- One shaft turns both side links of a drone dock's hood together. Stations are in mm from its middle, near side negative.
- Link hubs: 331 to 346 on each side, broached for 23 teeth of module 1, minor diameter 21.6. Both links must stand at the same angle. An M8 screw with a washer holds each one.
- Bearings 6005, bore 25: 304 to 316 on each side, located from within by DIN 471 rings.
- Seal sleeves, bore 25.1: 316 to 331 on each side, between bearing and link. The M8 screw clamps link, sleeve and the bearing's inner ring against the DIN 471 ring, so it takes 6 N m only.
- Worm reducer: hollow shaft 25, centred at -156, for an 8 x 7 x 70 key.
- A switch cam is held by a set screw at -71.
- Peak torque 150 N m, which one link may have to take alone. It swings 97.5° at 12°/s.
- Rain reaches the ends.
- 200 a year.

The ends stand in the rain, so the shaft is stainless, 25 mm in diameter and 691 mm long. Each end stops 0.5 mm inside its link's outer face, so the washer clamps the link and not the shaft. It is turned at the ends, ground all along for bearings and reducer, then hobbed and milled.

- The two 15 mm splines are cut in line, which sets both links alike. At 150 N m the flanks carry 13,000 N / (23 x 14.5 x 1.7) = 23 MPa if all teeth share, or about 30 MPa if three quarters of them do.
- Behind each spline a neck of 20.4 mm, 10.5 mm long, lets the hob run out. It is the weakest place: with the M8 hole inside, 150,000 / 1,630 = 92 MPa in shear.
- The key seat is 4 mm deep at the shaft's crown, which leaves its walls 3.34 mm high; the key's straight 62 mm bear on them with 12,000 / 207 = 58 MPa.
- The ring grooves lie just inside the bearings, and a 1 mm flat takes the cam's set screw.

The part in CadQuery (millimetres):

```python
"""Cross shaft. Both ends are splined in line, so that the long links stand alike."""

import math
import cadquery as cq

SIDES = (-1, 1)  # near, far
PX = (1, 0, 0)
PITCH = {3: 0.5, 4: 0.7, 5: 0.8, 6: 1, 8: 1.25, 12: 1.75}
LINK_W = 331
LINK_THICK = 15
SHAFT_D = 25
KEY_WIDTH = 8
KEY_DEPTH = 4
REDUCER_KEY = 70
SPLINE_TEETH = 23
SPLINE_PLAY = 0.05
SPLINE_NECK = (20.4, 10.5)  # diameter, length; room for the hob to run out: 92 MPa of shear at 150 N m
STUD_THREAD = (8, 18, 23)
CLIP_GROOVE = (23.9, 1.3)
LINK_FACE = LINK_W + LINK_THICK
PLATE_THICK, TORQUE_Y = 6, -78
REDUCER_WIDTH = 104
HOOD_BEARING_W = 304
TORQUE_ARM_THICK = 10
TORQUE_ARM_Y = TORQUE_Y - PLATE_THICK - 10
REDUCER_Y = TORQUE_ARM_Y - TORQUE_ARM_THICK - REDUCER_WIDTH / 2
CAM_Y = TORQUE_Y + 2
CAM_THICK = 10
CAM_FLAT = (8, 1)
TIGHT = 0.02
MODULE = 1


def bore(body, place, diameter, depth):
    """A hole down from the place, in the body."""
    return body.cut(cq.Workplane(place).circle(diameter / 2).extrude(-depth))


def tapped(body, place, thread, depth, drilled):
    """A blind thread, drawn at its major diameter, and the tap drill's hole beyond."""
    body = bore(body, place, thread, depth)
    return bore(body, place, round(thread - PITCH[thread], 1), drilled)


def gear_outline(sketch, teeth, backlash, addendum=1, dedendum=1.25):
    """Involute teeth of 20 degrees about the origin, one of them on the x axis."""
    pitch = MODULE * teeth / 2
    base, tip, root = pitch * math.cos(math.radians(20)), pitch + addendum * MODULE, pitch - dedendum * MODULE
    roll = lambda r: math.tan(a := math.acos(min(base / r, 1))) - a
    half = lambda r: (math.pi * MODULE / 2 - backlash) / (2 * pitch) + roll(pitch) - roll(r)
    spot = lambda r, angle: (r * math.cos(angle), r * math.sin(angle))
    flank = [base + (tip - base) * (k / 4) ** 1.5 for k in range(5)]
    step = 2 * math.pi / teeth
    sketch = sketch.moveTo(*spot(root, -half(root)))
    for tooth in range(teeth):
        mid = tooth * step
        rise = [spot(r, mid - half(r)) for r in flank]
        fall = [spot(r, mid + half(r)) for r in reversed(flank)]
        sketch = (
            sketch.lineTo(*rise[0])
            .spline(rise[1:], includeCurrent=True)
            .threePointArc(spot(tip, mid), fall[0])
            .spline(fall[1:], includeCurrent=True)
            .lineTo(*spot(root, mid + half(root)))
            .threePointArc(spot(root, mid + step / 2), spot(root, mid + step - half(root)))
        )
    return sketch.close()


SHAFT_HALF = LINK_FACE - 0.5

shaft = cq.Workplane("XY").cylinder(2 * SHAFT_HALF, SHAFT_D / 2).edges("%CIRCLE").chamfer(0.8)
for s in SIDES:
    end = cq.Plane((0, 0, s * SHAFT_HALF), PX, (0, 0, s))
    groove = (
        cq.Workplane("XY")
        .workplane(offset=s * HOOD_BEARING_W)
        .circle(SHAFT_D)
        .circle(CLIP_GROOVE[0] / 2)
        .extrude(-s * CLIP_GROOVE[1])
    )
    neck = (
        cq.Workplane(end)
        .workplane(offset=-LINK_THICK)
        .circle(SHAFT_D)
        .circle(SPLINE_NECK[0] / 2)
        .extrude(-SPLINE_NECK[1])
    )
    gaps = gear_outline(
        cq.Workplane(end).circle(SHAFT_D), SPLINE_TEETH, SPLINE_PLAY, 1.1
    ).extrude(-LINK_THICK)
    shaft = shaft.cut(groove).cut(neck).cut(gaps)
    shaft = tapped(shaft, end, *STUD_THREAD)

key_seat = (
    cq.Workplane("YZ")
    .workplane(offset=SHAFT_D / 2 - KEY_DEPTH)
    .center(0, REDUCER_Y)
    .slot2D(REDUCER_KEY, KEY_WIDTH - TIGHT, 90)
    .extrude(KEY_DEPTH)
)
cam_flat = (  # for the cam's set screw
    cq.Workplane("XY")
    .box(2 * CAM_FLAT[1], SHAFT_D, CAM_FLAT[0])
    .translate((SHAFT_D / 2, 0, CAM_Y + CAM_THICK / 2))
)

result = shaft.cut(key_seat).cut(cam_flat)
```
